- Needed: 4 a year, two on each machine.
- Job: a cross peg near the top of a steel post, so that a rope can be made fast on either side of it.
- Datum: the post's centre line. The peg passes square through it, in drilled holes of 16.3 mm.
- One post is 60 mm wide along the peg. The other has a sleeve round it, which reaches from 36 mm on one side to 34 mm on the other.
- At least 35 mm must stand out on each side of both.
- Load: a hand pull of 300 N at the tip.
- It stays in place for good, outdoors in rain and mud.

A round bar through both walls is the simplest peg that a rope will not chafe on. I take 16 mm bright bar, which enters the 16.3 mm holes as it comes, and saw it to 150 mm. Centred, it stands out 45 mm on each side of the plain post, and 39 and 41 mm at the sleeved one, so one length serves both.

A pull of 300 N at 45 mm gives 13.5 N m. On a modulus of 402 mm³ that is 34 MPa, so S235 is enough. It also welds straight to the post or sleeve, which does away with a head, a split pin or a thread that could rust or get lost. The ends are only deburred.

CAD program (CadQuery, mm):

```python
"""Post pin. It lies along z, with one end at z = 0; the post's centre line crosses it at z = 75."""

import cadquery as cq

POST_PIN = (16, 150, 90)


result = cq.Workplane("XY").circle(POST_PIN[0] / 2).extrude(POST_PIN[1])
```
